- Drives three connecting rods of a water pump at 940 rpm; 3,000 a year.
- Datum: mid-length on the shaft's axis.
- Rods at -40, 0 and +40 mm: big ends Ø32 mm, 21.5 mm wide, bore mouths chamfered to Ø36.4 mm. Each rod travels 30.5 mm, 120° apart.
- Each rod pushes with 3.4 kN for half a turn, so two can push at once.
- Two 6306 bearings (30 × 72 × 19 mm, corner 1.1 mm), inner faces at ±62.9 mm.
- Lip seals for a 30 mm shaft between ±87 and ±94 mm.
- Either end may take a pulley: Ø25 × 42 mm, ending at ±145 mm, 7 × 7 × 36 mm key, 56 N m.
- The case isn't split: the shaft goes in endwise through a Ø72 mm bore.
- Runs in splashed oil.

The 72 mm bore sets the size. With a 15.25 mm throw and 32 mm pins the shaft reaches 31.2 mm from its axis, so round webs of 68 mm cover the pins and still pass.

Two neighbouring rods bend it most: 2.46 kN at the far bearing × 72.4 mm = 178 N m at the middle pin, or 56 MPa. That is low for 42CrMo4, but the pins also need a hard surface. So I forge it, turn it, induction-harden it and grind the journals.

The pins are 31.95 mm across and run into the webs with 2 mm radii, which the rods' chamfers clear. A 38 mm collar stops each bearing, with a 1 mm radius under its 1.1 mm corner.

The seal tracks are 29.9 mm across, so the bearings slide over them without scoring. Both ends have the same 4 mm deep keyway.

The part in FreeCAD (millimetres):

```python
"""Crankshaft."""

import FreeCAD as App
import Part
from FreeCAD import Vector
from math import cos, radians, sin, tan

PITCH = 40
LANES = (-PITCH, 0, PITCH)
STROKE = 28
FLOAT = 2.5
PHASES = (240, 0, 120)
THROW = (STROKE + FLOAT) / 2  # the rod travels farther than its piston by the float, which opens the inlet valve
RUN = 0.05  # play of a running or slip fit
BOSS_Y = 85
SPIGOT_H = 2.9
END_PLAY = 0.2
SHAFT_END, SHAFT_D, SHAFT_END_L, KEY, KEY_L, KEYWAY_DEEP, CENTRE_DEEP = 145, 25, 42, 7, 36, 4, 4
BEARING_BORE = 30
BEARING_W = 19
BEARING_Y, KEY_Z = BOSS_Y - (SPIGOT_H + END_PLAY) - BEARING_W, SHAFT_END - SHAFT_END_L / 2
JOURNAL_D = BEARING_BORE + 0.01
KEYWAY_W = KEY - 0.03
SEAL_LAND_D, SEAL_LAND_Y = BEARING_BORE - 0.1, BOSS_Y - 1  # h11: the bearing slides over the seal's track without scoring it
COLLAR_D, WEB_D, WEB_END, JOURNAL_R = 38, 68, 60, 1
BIG_END, CRANKPIN_W, CRANKPIN_R = 32, 22, 2
CRANKPINS = [(THROW * cos(radians(a)), THROW * sin(radians(a)), y) for a, y in zip(PHASES, LANES)]


def slope(angle):
    return tan(radians(angle))


def outline(*corners):
    """Half the section of a round piece, from its corners as (diameter, height)."""
    points = [Vector(d / 2, 0, z) for d, z in corners]
    return Part.Face(Part.makePolygon(points + points[:1]))


def crankpin():
    """Along z, with a radius into each web."""
    r, side = (BIG_END - RUN) / 2, CRANKPIN_W / 2
    bend = CRANKPIN_R * (1 - cos(radians(45)))
    p1 = Vector(0, 0, -side)
    p2 = Vector(r + CRANKPIN_R, 0, -side)
    p3 = Vector(r, 0, -side + CRANKPIN_R)
    p4 = Vector(r, 0, side - CRANKPIN_R)
    p5 = Vector(r + CRANKPIN_R, 0, side)
    p6 = Vector(0, 0, side)
    section = Part.Wire([
        Part.LineSegment(p1, p2).toShape(),
        Part.Arc(p2, Vector(r + bend, 0, -side + bend), p3).toShape(),
        Part.LineSegment(p3, p4).toShape(),
        Part.Arc(p4, Vector(r + bend, 0, side - bend), p5).toShape(),
        Part.LineSegment(p5, p6).toShape(),
        Part.LineSegment(p6, p1).toShape(),
    ])
    return Part.Face(section).revolve(Vector(0, 0, 0), Vector(0, 0, 1), 360)


shoulder = SHAFT_END - SHAFT_END_L
shaft = outline(
    (0, 0), (WEB_D, 0), (WEB_D, WEB_END), (COLLAR_D, WEB_END), (COLLAR_D, BEARING_Y), (JOURNAL_D, BEARING_Y), (JOURNAL_D, SEAL_LAND_Y - 1),
    (SEAL_LAND_D, SEAL_LAND_Y), (SEAL_LAND_D, shoulder - 3), (BEARING_BORE - 2.5, shoulder), (SHAFT_D, shoulder), (SHAFT_D, SHAFT_END - 1),
    (SHAFT_D - 2, SHAFT_END), (2 * CENTRE_DEEP * slope(30), SHAFT_END), (0, SHAFT_END - CENTRE_DEEP),
).revolve(Vector(0, 0, 0), Vector(0, 0, 1), 360)

circles = [e for e in shaft.Edges if isinstance(e.Curve, Part.Circle) and abs(e.Curve.Center.z - BEARING_Y) < 1]
shaft = shaft.makeFillet(JOURNAL_R, [min(circles, key=lambda e: e.Curve.Radius)])

floor, half_w = SHAFT_D / 2 - KEYWAY_DEEP, KEYWAY_W / 2
low, high = KEY_Z - KEY_L / 2, KEY_Z + KEY_L / 2
k1 = Vector(floor, -half_w, low + half_w)
k2 = Vector(floor, -half_w, high - half_w)
k3 = Vector(floor, half_w, high - half_w)
k4 = Vector(floor, half_w, low + half_w)
slot = Part.Wire([
    Part.LineSegment(k1, k2).toShape(),
    Part.Arc(k2, Vector(floor, 0, high), k3).toShape(),
    Part.LineSegment(k3, k4).toShape(),
    Part.Arc(k4, Vector(floor, 0, low), k1).toShape(),
])
keyway = Part.Face(slot).extrude(Vector(KEY, 0, 0))
shaft = shaft.cut(keyway)
shaft = shaft.fuse(shaft.mirror(Vector(0, 0, 0), Vector(0, 0, 1)))

for x, y, z in CRANKPINS:
    gap = Part.makeCylinder(WEB_D, CRANKPIN_W, Vector(0, 0, z - CRANKPIN_W / 2))
    shaft = shaft.cut(gap).fuse(crankpin().translated(Vector(x, y, z)))

result = shaft.removeSplitter()
Part.show(result)
```
